This is the pressure housing of an air-driven claw head that is pushed and dragged through 150 mm drains. Depths run rearward from the back of the faceplate's rim. The faceplate is screwed down on the cylinder cover, and its rim stands 0.1 mm clear of the body.

- Faceplate: 80 mm across, with a 76.94 mm spigot 3 mm deep.
- Cylinder cover: M76 × 1.5 thread from 3 to 13 mm, shoulder at 15 mm, then a 69.95 mm spigot with an O-ring to 22 mm.
- Piston: 70 mm nominal. Its rear rim moves from 36 to 58 mm and must stop at 58.8 mm. Its 16 mm hub then reaches 77.8 mm.
- Return spring: 53 mm outside, seated at 69.5 mm.
- Rear nipple: M16 × 1 on the axis, from 78 to 86 mm. It must be locked. A 36 mm sleeve follows it.
- The spring room is sealed, and is closed from outside after assembly.
- Air 10 bar; lift 670 N through the nipple.
- Sewage and sand; 200 a year.

The piston needs a smooth, hard bore, and the outside must not catch when it is dragged backward. I turn the body from 6061-T6 bar and hard anodise it.

The outside is 84 mm. That leaves 7 mm of wall at the 70 mm bore and 3.8 mm at the relief behind the M76 thread. At 10 bar the bore wall sees 1 × 70/(2 × 7) = 5 MPa, so the threads set the diameter, not the pressure.

A taper of about 18° leads the seals into the bore. A step to 66 mm stops the piston at 58.8 mm. Behind it the room narrows in steps to a 55 mm spring seat and a 37 mm pocket for the hub.

The rear is a 45° cone down to 35 mm, close to the sleeve's size, with an 8 mm radius at its shoulder. It keeps nearly 4 mm of wall. Two spot-faced holes enter the cone: M3 for a screw that seals the spring room, and M4 for one that locks the nipple. Threadlocker must seal the nipple's thread and the M4 screw's, which also lead out of the spring room. The M3 hole's spot face leaves only 1.5 mm under the edge of the spring's seat.

CAD program (CadQuery, mm):

```python
"""Body. z runs forward along the axis; the brief's depths start at z = -13 and run toward -z."""

import cadquery as cq

PLATE_T = 13
PILOT_D, PILOT_H = 77, 3
PLATE_BACK = -PLATE_T - PILOT_H
STROKE, OVERTRAVEL = 22, 0.8  # the tips meet first; the piston can go on a little, to take up the play
GUIDE_THREAD = 76
GUIDE_SHOULDER = -28
GUIDE_RIM_BACK = -35
BORE = 70  # H8
PISTON_L = 13
PISTON_FRONT = GUIDE_RIM_BACK - 1
PISTON_BACK = PISTON_FRONT - PISTON_L
SPRING_SEAT_D = 55
SPRING_FLOOR = -82.5
ROOM_D, ROOM_CONE_TOP, HUB_ROOM_D, ROOM_FLOOR = 66, -78, 37, -91
BODY_D, BODY_FRONT, BODY_BACK, TAIL_D, SHOULDER_R = 84, -PLATE_T - 0.1, -99, 35, 8
CONE_START = BODY_BACK + (BODY_D - TAIL_D) / 2
BORE_FLOOR = PISTON_BACK - STROKE - OVERTRAVEL  # it stops the piston when no claws are fitted
SPOT_D, BLEED_Z, LOCK_Z = 6, -87, -94.5  # the two holes in the cone
BLEED_THREAD = 3
BLEED_SEAT_R = 25
LOCK_THREAD = 4
LOCK_SEAT_R = 20
NIPPLE_THREAD = 16

# half section as (diameter, z), chamfers included
BODY = [
    (PILOT_D, BODY_FRONT - 0.6), (PILOT_D + 2 * 0.6, BODY_FRONT),
    (BODY_D - 2 * 0.5, BODY_FRONT), (BODY_D, BODY_FRONT - 0.5),
    (BODY_D, CONE_START), (TAIL_D, BODY_BACK), (NIPPLE_THREAD, BODY_BACK),
    (NIPPLE_THREAD, ROOM_FLOOR), (HUB_ROOM_D, ROOM_FLOOR),
    (HUB_ROOM_D, SPRING_FLOOR - 0.5), (HUB_ROOM_D + 2 * 0.5, SPRING_FLOOR),
    (SPRING_SEAT_D, SPRING_FLOOR),
    (SPRING_SEAT_D, SPRING_FLOOR + 1 - 0.4), (SPRING_SEAT_D + 2 * 0.4, SPRING_FLOOR + 1),
    (ROOM_D - 2 * (ROOM_CONE_TOP - SPRING_FLOOR - 1), SPRING_FLOOR + 1), (ROOM_D, ROOM_CONE_TOP),
    (ROOM_D, BORE_FLOOR - 0.3), (ROOM_D + 2 * 0.3, BORE_FLOOR),
    (BORE, BORE_FLOOR), (BORE, GUIDE_SHOULDER - 2.5),
    (BORE + 1.6, GUIDE_SHOULDER), (GUIDE_THREAD, GUIDE_SHOULDER),
    (GUIDE_THREAD, PLATE_BACK - 0.5), (PILOT_D, PLATE_BACK - 0.5),
]
RELIEF_D, RELIEF_W = GUIDE_THREAD + 0.4, 3.15

body = (
    cq.Workplane("XZ")
    .polyline([(d / 2, z) for d, z in BODY])
    .close()
    .revolve(360, (0, 0), (0, 1))
    .edges(cq.selectors.NearestToPointSelector((0, 0, CONE_START)))
    .fillet(SHOULDER_R)
)

# thread relief at the guide's shoulder
body = body.cut(
    cq.Workplane("XY", origin=(0, 0, GUIDE_SHOULDER)).circle(RELIEF_D / 2).extrude(RELIEF_W)
)

# spot-faced holes, from +x
for z, d, seat_r in ((BLEED_Z, BLEED_THREAD, BLEED_SEAT_R), (LOCK_Z, LOCK_THREAD, LOCK_SEAT_R)):
    seat = cq.Workplane("YZ", origin=(seat_r, 0, z))
    body = body.cut(seat.circle(SPOT_D / 2).extrude(BODY_D - seat_r))
    body = body.cut(cq.Workplane("YZ", origin=(0, 0, z)).circle(d / 2).extrude(seat_r))

result = body
```
